- Moving plate of a ball screw table, 300 a year. Heights are above the screw's axis; x is across and z along, from the plate's middle.
- Four guide blocks, 27 mm wide, at (±30.15, ±26.5), tops at 18.52 mm; each has four M3 threads on 20 x 15 mm. They must line up without measuring.
- Tools: four M4 at (±31.75, ±40.5), face at 30.12 mm, often unscrewed.
- Nut bracket: foot 31.9 x 12.7 mm at height 20.52, flush with the far end; M5 threads at x = ±11.2; a 5 x 10 mm cross key stands out 2.5 mm. The nut's tube may reach 19.7 mm up.
- Two switch cams at x = ±41.1: stems 11.9 mm wide, tops at 20.52, M2.5 threads at z = ±3.
- Drive end: stops at z = -50.8 on a housing face that is 72.3 mm wide and solid between heights 14.5 and 19.4, with 4.3 kN.
- Load: 13.8 kN down or 2.96 kN along z.

Block tops and tool face leave 11.6 mm, so this is a flat plate, 101.6 x 88.9 mm, milled from 6061. All screws go in from the load face, with their heads sunk.

Under it stand two pads, 3.8 mm high. Their edges are pushed against the right-hand blocks, which squares the plate without a gauge. One pad runs to the drive end and is also the stop. The plate alone would overlap the housing by 0.9 mm; with the pad there are 178 mm², so 4.3 kN makes 24 MPa.

The bracket sits in a channel 2 mm deep with 0.4 mm of side play. The key's slot is 0.6 mm longer than the key, so the nut can centre itself. A groove continues the channel to clear the nut's tube.

Each cam's seat is relieved along its middle, so the cam bears at both sides of it and can't rock. Steel inserts carry the M4 threads, because tools come off often. There is also a plain 5.5 mm hole at one corner.

The model, in CadQuery:

```python
"""Carriage. The origin is on the screw's axis, at the plate's middle. The load face looks along -Y, so a height is -y; UP is +Z, toward the far end."""

import cadquery as cq

SIDES = (1, -1)
MOUTH = 0.3  # chamfers at the mouths of holes
AXIS_H, TABLE_H, SEAT_H = 30.18, 60.3, 35.7  # screw axis, load face and rail seats above the mounting face
SEAT_Y = AXIS_H - SEAT_H
MOUNT_SPAN = 80.97
MOUNT_PITCH = 63.5
RAIL_SPAN = 60.3
GUIDE_H = 13.0
BLOCK_W = 27.0
BLOCK_SPAN, BLOCK_HOLES = 53.0, (20.0, 15.0)
CARRIAGE_L, CARRIAGE_W = 101.6, 88.9
CARRIAGE_TOP, CARRIAGE_UNDER = AXIS_H - TABLE_H, SEAT_Y - GUIDE_H
CARRIAGE_T = CARRIAGE_UNDER - CARRIAGE_TOP
INSERT_D = 8
NOTCH_DEPTH, CHANNEL_PLAY, NOTCH_PLAY = 2.0, 0.4, 0.1  # seats of the nut bracket and the cams
CHANNEL_L, CHANNEL_R = 17.0, 4.0
TUBE_GROOVE_L, TUBE_GROOVE_W = 52.0, 16.0  # it clears the nut's tube at any angle
PAD_H, DATUM_X = 3.8, (RAIL_SPAN - BLOCK_W) / 2  # two pads under the carriage bear on the right-hand blocks' reference sides
STOP_PAD = (-16.0, DATUM_X, -CARRIAGE_L / 2, -18.0)  # x and z, from and to; its end is the hard stop on the drive housing, 178 mm2 in all
DATUM_PAD = (13.5, DATUM_X, 18.0, 33.0)
NOTCH_Y = CARRIAGE_UNDER - NOTCH_DEPTH
BLOCK_CBORE, BRACKET_CBORE = (3.4, 6.2, 4.6), (5.5, 9.5, 5.5)  # hole, counterbore, depth
CAM_POCKET_W, CAM_POCKET_DEPTH, CAM_HOLE_D = 5.2, 4.0, 2.9
CAM_RELIEF_W, CAM_RELIEF_DEPTH = 5.5, 0.5  # along the middle of each cam's seat
CORNER_HOLE_D = 5.5
CAM_T = 6.35
CAM_STEM_W = 11.9
CAM_X = 41.1
CAM_SCREW_SPAN = 6.0
BRACKET_W = 31.9
BRACKET_T = 12.7
BRACKET_SCREW_SPAN = 22.4
THRUST_KEY_W = 5.0
THRUST_KEY_PLAY = 0.02
THRUST_SLOT_L, THRUST_SLOT_DEPTH = 10.6, 3.0  # in the carriage, well clear of the screw holes

# places on the plate, as x and z
BLOCKS = [(s * RAIL_SPAN / 2, e * BLOCK_SPAN / 2) for s in SIDES for e in SIDES]
BLOCK_PATTERN = [(a * BLOCK_HOLES[0] / 2, b * BLOCK_HOLES[1] / 2) for a in SIDES for b in SIDES]
BLOCK_SCREWS = [(x + a, z + b) for x, z in BLOCKS for a, b in BLOCK_PATTERN]
BRACKET_SCREWS = [(s * BRACKET_SCREW_SPAN / 2, (CARRIAGE_L - BRACKET_T) / 2) for s in SIDES]
CAM_SCREWS = [(s * CAM_X, e * CAM_SCREW_SPAN / 2) for s in SIDES for e in SIDES]
INSERTS = [(s * MOUNT_PITCH / 2, e * MOUNT_SPAN / 2) for s in SIDES for e in SIDES]  # they take a second table's base
CORNER_HOLE = (MOUNT_SPAN / 2, -MOUNT_SPAN / 2)

CHANNEL_W, CAM_NOTCH_W = BRACKET_W + CHANNEL_PLAY, CAM_STEM_W + NOTCH_PLAY
CAM_NOTCH_X = CAM_X - CAM_T / 2
CAM_NOTCH_SPAN = CARRIAGE_W - 2 * CAM_NOTCH_X  # between the centres of a notch's round ends
CAM_NOTCHES = [(s * CARRIAGE_W / 2, 0) for s in SIDES]
THRUST_SLOT = (0, NOTCH_Y, (CARRIAGE_L - BRACKET_T) / 2)
CAM_POCKETS = [(s * CAM_X, 0) for s in SIDES]

underside = cq.Workplane("XZ", origin=(0, CARRIAGE_UNDER, 0))
load_face = cq.Workplane("XZ", origin=(0, CARRIAGE_TOP, 0))

carriage = cq.Workplane("XY", origin=(0, CARRIAGE_TOP + CARRIAGE_T / 2, 0)).box(CARRIAGE_W, CARRIAGE_T, CARRIAGE_L)

for x0, x1, z0, z1 in (STOP_PAD, DATUM_PAD):
    pad = (
        cq.Workplane("XZ", origin=((x0 + x1) / 2, CARRIAGE_UNDER, (z0 + z1) / 2))
        .rect(x1 - x0, z1 - z0)
        .extrude(-PAD_H)
        .faces(">Y")
        .edges()
        .chamfer(MOUTH)
    )
    carriage = carriage.union(pad)

# seats of the nut bracket and its tube
channel = (
    cq.Workplane("XZ", origin=(0, CARRIAGE_UNDER, CARRIAGE_L / 2))
    .rect(CHANNEL_W, 2 * CHANNEL_L)
    .extrude(NOTCH_DEPTH)
    .edges("|Y")
    .fillet(CHANNEL_R)
)
tube_groove = (
    cq.Workplane("XZ", origin=(0, CARRIAGE_UNDER, CARRIAGE_L / 2))
    .slot2D(2 * TUBE_GROOVE_L, TUBE_GROOVE_W, 90)
    .extrude(NOTCH_DEPTH)
)
carriage = carriage.cut(channel.union(tube_groove))

# seats of the cams
carriage = (
    carriage.copyWorkplane(underside)
    .pushPoints(CAM_NOTCHES)
    .slot2D(CAM_NOTCH_SPAN + CAM_NOTCH_W, CAM_NOTCH_W)
    .cutBlind(NOTCH_DEPTH)
    .copyWorkplane(underside)
    .pushPoints(CAM_NOTCHES)
    .slot2D(CAM_NOTCH_SPAN + CAM_RELIEF_W, CAM_RELIEF_W)
    .cutBlind(NOTCH_DEPTH + CAM_RELIEF_DEPTH)
)

# slot of the thrust key, in the channel's floor
thrust_slot = (
    cq.Workplane("XZ", origin=THRUST_SLOT)
    .slot2D(THRUST_SLOT_L, THRUST_KEY_W + THRUST_KEY_PLAY)
    .extrude(THRUST_SLOT_DEPTH)
)
x, y, z = THRUST_SLOT
carriage = (
    carriage.cut(thrust_slot)
    .edges(
        cq.selectors.BoxSelector(
            (x - THRUST_SLOT_L / 2 - 0.1, y - 0.1, z - THRUST_KEY_W / 2 - 0.1),
            (x + THRUST_SLOT_L / 2 + 0.1, y + 0.1, z + THRUST_KEY_W / 2 + 0.1),
        )
    )
    .chamfer(MOUTH)
)

# pockets and holes in the load face
carriage = (
    carriage.copyWorkplane(load_face)
    .pushPoints(CAM_POCKETS)
    .slot2D(CAM_SCREW_SPAN + CAM_POCKET_W, CAM_POCKET_W, 90)
    .cutBlind(-CAM_POCKET_DEPTH)
    .copyWorkplane(load_face)
    .pushPoints(CAM_SCREWS)
    .hole(CAM_HOLE_D)
    .copyWorkplane(load_face)
    .pushPoints(BLOCK_SCREWS)
    .cboreHole(*BLOCK_CBORE)
    .copyWorkplane(load_face)
    .pushPoints(BRACKET_SCREWS)
    .cboreHole(*BRACKET_CBORE)
    .copyWorkplane(load_face)
    .pushPoints(INSERTS)
    .hole(INSERT_D)  # M8
    .copyWorkplane(load_face)
    .pushPoints([CORNER_HOLE])
    .hole(CORNER_HOLE_D)
)

# every mouth in the load face, but not the plate's outline
carriage = carriage.faces("<Y").edges("not(<X or >X or <Z or >Z)").chamfer(MOUTH)

result = carriage
```
